When a laser head's protective glass is pushed in on its drawer, an O-ring has to end up clamped without being dragged along the slot. This piece lies on the O-ring and takes the rubbing. It sits in a 28 mm pocket whose rim is 0.1 mm below the slot's roof. From the roof down to the glass there are 4.15 mm, of which the O-ring, 24 mm inside and 2 mm thick, should keep 1.65 mm. The slot's mouth has a 0.8 mm chamfer. The roof's 22 mm beam hole is countersunk to 23.5 mm, and the beam is about 10 mm across. 400 a year, besides spares.

PTFE slides dry on anodised aluminium and leaves no grease near the optics. The ring is turned from tube.

Its body is 4.15 - 1.65 = 2.5 mm thick and 27.9 mm across, a loose fit in the pocket. With the drawer out, the O-ring relaxes by 0.35 mm, and the ring then stands 0.45 mm above the drawer's rim. A 0.8 mm chamfer on its upper edge meets the one at the slot's mouth and presses it down as the drawer goes in.

A collar below, 23.2 mm across and 1.3 mm long, sits inside the O-ring and keeps it in place. It ends 0.35 mm above the glass, so only the O-ring presses on it. The 21 mm bore clears the beam. On the roof the ring bears between the countersink and its own chamfer, from 23.5 to 26.3 mm.

The model, in CadQuery:

```python
"""Slide ring."""

import cadquery as cq

GLASS_D = 27.9
GLASS_SEAL = (24, 2)
SLIDE_T = 2.5
SLOT_LEAD = 0.8

bottom = -SLIDE_T - 1.3
bore_r = 21 / 2
seal_r = (GLASS_SEAL[0] - 0.8) / 2
glass_r = GLASS_D / 2
edge = 0.2

# Half section of a turned piece, with a lead-in chamfer on each square outer corner.
SLIDE_RING = [
    (bore_r + edge, bottom),
    (seal_r - edge, bottom),
    (seal_r, bottom + edge),
    (seal_r, -SLIDE_T),
    (glass_r - edge, -SLIDE_T),
    (glass_r, -SLIDE_T + edge),
    (glass_r, -SLOT_LEAD),
    (glass_r - SLOT_LEAD, 0),
    (bore_r + edge, 0),
    (bore_r, -edge),
    (bore_r, bottom + edge),
]

result = cq.Workplane("XZ").polyline(SLIDE_RING).close().revolve(360, (0, 0), (0, 1))
```
